- Purpose: a fixed axle for an idler gear in the wrist of a robot.
- Datum: the floor of an iron housing. The pin stands up from a reamed blind hole there, 15 mm across and 15.5 deep, and is held at this end only.
- Bearings: two 6002 (15 x 32 x 9 mm), side by side. They start 13 mm above the floor, and their inner rings are tight on the pin.
- The gear with its bearings goes on last, and mustn't creep off.
- A cover closes the room 36 mm above the floor.
- Load: 2.0 kN sideways at the middle of the bearings, reversing; oil bath.
- 100 a year.

Held at one end, the pin bends most where it leaves the housing. The load acts 22 mm above the floor: 2.0 kN x 22 mm = 44 N m. At 15 mm diameter that is about 130 N/mm², reversing, which 42CrMo4 bears well and plain mild steel would with little margin.

A collar of 19 mm fills the 13 mm between floor and bearings. Its lower face seats on the iron and sets the height; its upper one carries the inner ring without touching the outer.

The two seats look alike but differ. The shank is 15.04 mm, a press fit that must never turn, and 15 mm long, so it doesn't bottom. The bearing seat is 15.011, tight enough for the rings and still possible to draw off.

A circlip in a 14.3 mm groove, right above the second bearing, keeps the gear on. The pin ends 34 mm up, 2 mm under the cover. It is turned and grooved, and both seats are ground.

The model, in build123d:

```python
"""Idler pin. It stands along z, and the housing's floor lies at z = 72, not at 0; CHEEK_FLOOR gives that level with its sign reversed."""

import math
from typing import NamedTuple
from build123d import *

class Seat(NamedTuple):
    """A round milled recess or face, cut from the side `way`, from `top` down to `floor`."""
    name: str
    way: str
    floor: float
    top: float
    d: float
    at: tuple = (0, 0)
    island: float = 0  # a spigot that stays standing
    fit: bool = False  # the wall is finished to H7 (a spigot to h7), and has a lead-in at `top`


class Flat(NamedTuple):
    """A milled face or pocket with round corners."""
    name: str
    way: str
    floor: float
    top: float
    size: tuple
    at: tuple = (0, 0)
    r: float = 11
    turn: float = 0


class Bearing(NamedTuple):
    bore: float
    outside: float
    wide: float


class Gear(NamedTuple):
    module: float
    teeth: int
    wide: float
    bore: float = 0

    @property
    def pitch(self):
        return self.module * self.teeth

    @property
    def tip(self):
        return self.module * (self.teeth + 2)


class Circlip(NamedTuple):
    """To DIN 471, and its groove."""
    shaft: float
    groove: float
    thick: float
    wide: float  # at its crown


def circle(d, angles, at=(0, 0)):
    """Spots on a circle."""
    return [(at[0] + d / 2 * math.cos(math.radians(a)), at[1] + d / 2 * math.sin(math.radians(a))) for a in angles]


def grid(u, v, at=(0, 0)):
    return [(at[0] + a * u, at[1] + b * v) for a, b in ((1, 1), (-1, 1), (-1, -1), (1, -1))]


PITCH = {3: 0.5, 4: 0.7, 5: 0.8, 6: 1, 8: 1.25, 10: 1.5, 12: 1.75, 16: 2}
POINT = 118  # of a twist drill
LEAD, SEAT_LEAD = 0.5, 0.8  # lead-in chamfers on turned pieces and milled seats
PRESS = 0.04
TIGHT = 0.011
SEAT_N7 = 0.015
CLIP_15 = Circlip(15, 14.3, 1, 2.2)
B6002 = Bearing(15, 32, 9)
IDLER = Gear(2, 26, 18, B6002.outside - SEAT_N7)
IDLER_SHANK = 15
CHEEK_FLOOR = -72
CROSS_GEAR_Y = 85
AXES = {"X": ((1, 0, 0), (0, 1, 0), (0, 0, 1)), "Y": ((0, 1, 0), (1, 0, 0), (0, 0, 1)), "Z": ((0, 0, 1), (1, 0, 0), (0, 1, 0))}
CUT = Mode.SUBTRACT


def sign(way):
    return -1 if way[0] == "-" else 1


def point(way, level, spot=(0, 0)):
    """The point at `level` along an axis. Spots are (y, z) on X, (x, z) on Y and (x, y) on Z."""
    n, u, v = map(Vector, AXES[way[-1]])
    return n * level + u * spot[0] + v * spot[1]


def cornered(points):
    """A closed outline as (start, middle of the arc or None, end). A corner's third number is its radius, or its chamfer if negative."""
    turns = []
    for k, (u, v, *size) in enumerate(points):
        here, size = Vector(u, v), size[0] if size else 0
        back, on = ((Vector(*points[i % len(points)][:2]) - here).normalized() for i in (k - 1, k + 1))
        half = math.radians(back.get_angle(on)) / 2
        run = size / math.tan(half) if size > 0 else -size
        middle = here + (back + on).normalized() * (size / math.sin(half) - size) if size > 0 else None
        turns.append((here + back * run, middle, here + on * run))
    return joined(turns)


def joined(turns):
    path = [step for turn, after in zip(turns, turns[1:] + turns[:1]) for step in (turn, (turn[2], None, after[0]))]
    return [step for step in path if (step[0] - step[2]).length > 1e-6]


def wire(path, to):
    return Wire([Edge.make_line(to(a), to(b)) if m is None else Edge.make_three_point_arc(to(a), to(m), to(b)) for a, m, b in path])


def sketch(path, way="Z", level=0.0):
    return Face(wire(path, lambda p: point(way, level, (p.X, p.Y))))


def spun(points, way="Z", at=(0, 0)):
    """The solid of a (radius, level) profile."""
    face = Face(wire(cornered(points), lambda p: point(way, p.Y, (at[0] - p.X * 0.6, at[1] - p.X * 0.8))))
    return Solid.revolve(face, 360, Axis(point(way, 0, at), AXES[way[-1]][0]))


def spin(points, way="Z", at=(0, 0), mode=Mode.ADD):
    add(spun(points, way, at), mode=mode, clean=False)


def stepped(outside, inside=(), lead=LEAD):
    """The profile of a turned piece from its (diameter, from, to) steps, with a lead-in on each free edge."""
    inside = inside or [(0, outside[0][1], outside[-1][2])]
    points = [(d / 2, z) for d, *ends in outside for z in ends] + [(d / 2, z) for d, *ends in inside[::-1] for z in ends[::-1]]
    out = []
    for k, (r, z) in enumerate(points):
        a, b = Vector(r, z) - Vector(*points[k - 1]), Vector(*points[(k + 1) % len(points)]) - Vector(r, z)
        out.append((r, z, -lead if r and a.cross(b).Z > 0 and min(a.length, b.length) > 1.5 * lead else 0))
    return out


def pitch_of(holes):
    return holes.pitch or PITCH[holes.d]


def drilled(holes):
    """Diameter and full depth of the drill that goes first."""
    if holes.kind == "tap":
        return round(round((holes.d - pitch_of(holes)) * 20) / 20, 2), holes.depth + 2 * pitch_of(holes)
    return (holes.d - 0.3, holes.depth + 0.5) if holes.kind == "ream" else (holes.d, holes.depth)


def flat_outline(cut, by=0.0):
    """The outline of a Flat, moved inward."""
    w, h = (size / 2 - by for size in cut.size)
    return cornered([(*circle(2 * math.hypot(w, h), [math.degrees(math.atan2(v, u)) + cut.turn], cut.at)[0], max(cut.r - by, 0)) for u, v in grid(w, h)])


def cutter(cut):
    """What one machined feature takes away."""
    s = sign(cut.way)
    if isinstance(cut, Flat):
        return [Solid.extrude(sketch(flat_outline(cut), cut.way, cut.floor), point(cut.way, cut.top - cut.floor))]
    if isinstance(cut, Seat):
        r, inner, below = cut.d / 2, cut.island / 2, cut.top - s * SEAT_LEAD
        wall = [(r, below), (r + SEAT_LEAD, cut.top)] if cut.fit and not inner else [(r, cut.top)]
        spigot = [(inner - SEAT_LEAD, cut.top), (inner, below)] if cut.fit and inner else [(inner, cut.top)]
        return [spun([(inner, cut.floor), (r, cut.floor), *wall, *spigot], cut.way, cut.at)]
    d, deep = drilled(cut)
    tip = 0 if cut.kind == "flat" else d / 2 / math.tan(math.radians(POINT / 2))
    profile = [(0, 0), (cut.d / 2, 0), (cut.d / 2, cut.depth), *([(d / 2, cut.depth), (d / 2, deep)] if d < cut.d else []), (0, deep + tip)]
    return [spun([(r, cut.top - s * z) for r, z in profile], cut.way, spot) for spot in cut.spots]


def machine(cuts):
    for cut in cuts:
        add(cutter(cut), mode=CUT, clean=False)


def clip_groove(clip, face, side):
    """For a circlip that lies on that side of a face: diameter, from, to."""
    return (clip.groove, *sorted((face, face + side * (clip.thick + 0.1))))


def groove(d, start, end):
    spin([(d / 2, start), (d / 2 + 8, start), (d / 2 + 8, end), (d / 2, end)], mode=CUT)


IDLER_END = CROSS_GEAR_Y + IDLER.wide
IDLER_PIN = stepped([(B6002.bore + PRESS, -CHEEK_FLOOR - IDLER_SHANK, -CHEEK_FLOOR), (19, -CHEEK_FLOOR, CROSS_GEAR_Y), (B6002.bore + TIGHT, CROSS_GEAR_Y, IDLER_END + 3)])
IDLER_GROOVES = [clip_groove(CLIP_15, IDLER_END, 1)]
profile = IDLER_PIN
grooves = IDLER_GROOVES
cuts = ()

with BuildPart() as piece:
    spin(profile)
    for sizes in grooves:
        groove(*sizes)
    machine(cuts)

result = piece.part
```
